We need the side walls of a hood over four motors at a robot's elbow, against spray and knocks. A separate lid closes the top at z 134 and the back at x 141.

Datum: J3 axis along y; x towards the base, z up; mm. Three motors, 130 square, stand at (-225,0), (-207,131) and (-188,262) and reach z 127. A fourth, 180 square, lies on the J3 axis from y -60 to 285. On the near side, at y -90, a round cast wall of radius 146 about J3 must stay clear. Below the motors are a gearbox, from z -218 to -130, and behind it a cast deck 13 thick, whose top lies at z -145 up to x 55 and then rises to z -115 at x 138.

M6 threads: in faces at x -311, at (y,z) (79,-114) (152,-114) (254,-228); in faces at y 347, at (x,z) (-170,-151.5) (40,-151.5) (-220,-208). Along the wall these may be 2 mm out of place from one casting to the next. Fitters take the hood off for service. 200 a year.

Nothing loads the hood but its own weight and a knock, so 2 mm DC01 sheet is enough. At 200 a year it is laser-cut and folded, without press tools.

It is one strip that runs along the near side, round the front and back along the far side. Four bends of 45 degrees make two cut-off corners, 43 mm on the near side and 70 mm on the far one.

The near part of the front stops at z −129, and beyond y 145 a skirt runs down to z −240 to reach the low screws. On the near side the wall is cut away round J3, 3 mm clear of the cast wall, and runs out under the lid at x −65. If it ended at x −76, a hole 9 mm high would be left between it and the cast wall.

All six holes are slots, 6.6 mm wide with 2 mm of play each way along the wall, to take up the castings' scatter. The lid is welded on before powder coating, so the fitter lifts off one piece.

The far wall and the cut along its foot run on to x 141, where the wall meets the lid's back and is welded to it. If it ended at x 138, level with the deck, it would leave an open slit of 3 mm that lets spray in and can't be welded. As drawn, the wall's top corner at x 141 is square and fouls the lid's fold, whose inside radius is 2 mm. Before it is made, that corner must be cut off by 2 mm each way; the weld closes what is left.

Behind J3 the round cast wall falls 48 mm short of the lid's corner, and this strip can't reach there. The lid's designer is asked for two changes. One is a 2 mm cheek at y −69 to −67, from x 50 to the back. It is cut out to radius 125 about J3 above its axis and to x 123 below it, 3 mm clear of the casting behind the round wall, and its foot follows the deck 3 mm above it. The other is to carry the lid's full width on from x −76 to x −65, over the end of the near wall and still 3 mm clear of the casting. Until the lid has both, spray gets in at these two places.

The part in FreeCAD (millimetres):

```python
"""Elbow hood."""

import math
import FreeCAD as App
import Part
from FreeCAD import Vector

X, Y, Z = Vector(1, 0, 0), Vector(0, 1, 0), Vector(0, 0, 1)
SHEET = 2
COVER_GAP, SLOT_PLAY = 3, 2  # between a sheet cover and a raw casting, which it touches at milled pads only; each way in its slots
CLEARANCE = {3: 3.4, 5: 5.5, 6: 6.6, 8: 9, 10: 11, 12: 13.5, 16: 17.5}


def outline(corners, origin, u, v):
    """A face through corners (u, v) or (u, v, radius)."""
    points = [origin + u * c[0] + v * c[1] for c in corners]
    bends = []
    for i, point in enumerate(points):
        if len(corners[i]) < 3:
            bends.append((point, None, point))
            continue
        radius = corners[i][2]
        a = (points[i - 1] - point).normalize()
        b = (points[(i + 1) % len(points)] - point).normalize()
        half = a.getAngle(b) / 2
        start, end = point + a * (radius / math.tan(half)), point + b * (radius / math.tan(half))
        middle = point + (a + b).normalize() * (radius / math.sin(half) - radius)
        bends.append((start, middle, end))
    edges = []
    for i, (start, middle, end) in enumerate(bends):
        edges.append(Part.LineSegment(bends[i - 1][2], start).toShape())
        if middle is not None:
            edges.append(Part.Arc(start, middle, end).toShape())
    return Part.Face(Part.Wire(edges))


def band(thickness, *line):
    """The section of a folded sheet along its middle line; inside radius one thickness, or 1.5 in plate."""
    radius = thickness * (1 if thickness < 3 else 1.5)
    points = [Vector(x, y, 0) for x, y in line]
    ways = [(b - a).normalize() for a, b in zip(points, points[1:])]
    sides = {1: [], -1: []}
    for point, a, b in zip(points, [ways[0], *ways], [*ways, ways[-1]]):
        across, bend = Z.cross(a + b) * (thickness / 2 / (1 + a.dot(b))), a.cross(b).z
        for side, corners in sides.items():
            corner = point + across * side
            corners.append((corner.x, corner.y, radius + thickness * (bend * side < 0)) if abs(bend) > 1e-6 else (corner.x, corner.y))
    return [*sides[-1], *sides[1][::-1]]


def along_x(corners, x0, x1):
    """The corners are given in y and z."""
    return outline(corners, X * x0, Y, Z).extrude(X * (x1 - x0))


def along_y(corners, y0, y1):
    """The corners are given in x and z."""
    return outline(corners, Y * y0, X, Z).extrude(Y * (y1 - y0))


def along_z(corners, z0, z1):
    return outline(corners, Z * z0, X, Y).extrude(Z * (z1 - z0))


def slots(points, out, way):
    """Slots for M6 through a sheet, drawn out along a way."""
    d = CLEARANCE[6]
    side, play, tip = out.cross(way) * (d / 2), way * SLOT_PLAY, way * (SLOT_PLAY + d / 2)
    tools = []
    for point in points:
        p = point - out * (SHEET + 1)
        wire = Part.Wire([
            Part.LineSegment(p - play - side, p + play - side).toShape(),
            Part.Arc(p + play - side, p + tip, p + play + side).toShape(),
            Part.LineSegment(p + play + side, p - play + side).toShape(),
            Part.Arc(p - play + side, p - tip, p - play - side).toShape(),
        ])
        tools.append(Part.Face(wire).extrude(out * (SHEET + 2)))
    return tools


GEARBOX_BOTTOM = -218
GEARBOX_TOP = -130
DECK_TOP = -145
DECK = 13
DECK_KNEE, DECK_TAIL = 55, -115  # behind the knee the deck rises to its tail
J3_BACK = 146
HOOD_FRONT, HOOD_REAR, HOOD_NEAR, HOOD_FAR, HOOD_TOP, HOOD_SKIRT, NEAR_CHAMFER, FAR_CHAMFER = -313, 140, -91, 349, 136, -240, 43, 70
LID_BACK = HOOD_REAR + 3  # the outer face of the lid's back; the far wall meets its inner face
HOOD_PLATE_SCREWS = [Vector(HOOD_FRONT, y, -114) for y in (79, 152)]
HOOD_LUG_SCREW = Vector(HOOD_FRONT, 254, -228)
HOOD_FAR_SCREWS = [*[Vector(x, HOOD_FAR, DECK_TOP - DECK / 2) for x in (-170, 40)], Vector(-220, HOOD_FAR, GEARBOX_BOTTOM + 10)]


def hood_line(inset, rear):
    """Round the front of the wrist motors' hood, so far inside its outer faces."""
    front, near, far, cut = HOOD_FRONT + inset, HOOD_NEAR + inset, HOOD_FAR - inset, inset * (2 - math.sqrt(2))
    return [(rear[0], near), (front + NEAR_CHAMFER - cut, near), (front, near + NEAR_CHAMFER - cut), (front, far - FAR_CHAMFER + cut), (front + FAR_CHAMFER - cut, far), (rear[1], far)]


hood = along_z(band(SHEET, *hood_line(SHEET / 2, (HOOD_REAR - SHEET, LID_BACK - SHEET))), HOOD_SKIRT, HOOD_TOP - SHEET)
hood = hood.cut(along_x([(HOOD_NEAR - 1, GEARBOX_TOP + 1), (145, GEARBOX_TOP + 1, 8), (145, HOOD_SKIRT), (HOOD_NEAR - 1, HOOD_SKIRT)], HOOD_FRONT - 1, HOOD_REAR))
near, gap = (HOOD_NEAR - 1, HOOD_NEAR + SHEET + 1), J3_BACK + COVER_GAP
hood = hood.cut(along_y([(-gap, GEARBOX_TOP), (-gap, gap, gap), (HOOD_REAR, gap), (HOOD_REAR, GEARBOX_TOP)], *near))
hood = hood.cut(along_y([(-215, HOOD_SKIRT), (-140, DECK_TOP - DECK - 6, 30), (DECK_KNEE, DECK_TOP - DECK - 6), (LID_BACK, DECK_TAIL - DECK), (LID_BACK, HOOD_SKIRT)], HOOD_FAR - SHEET - 1, HOOD_FAR + 1))
for tool in slots([*HOOD_PLATE_SCREWS, HOOD_LUG_SCREW], -X, Y) + slots(HOOD_FAR_SCREWS, Y, X):
    hood = hood.cut(tool)

result = hood
Part.show(result)
```
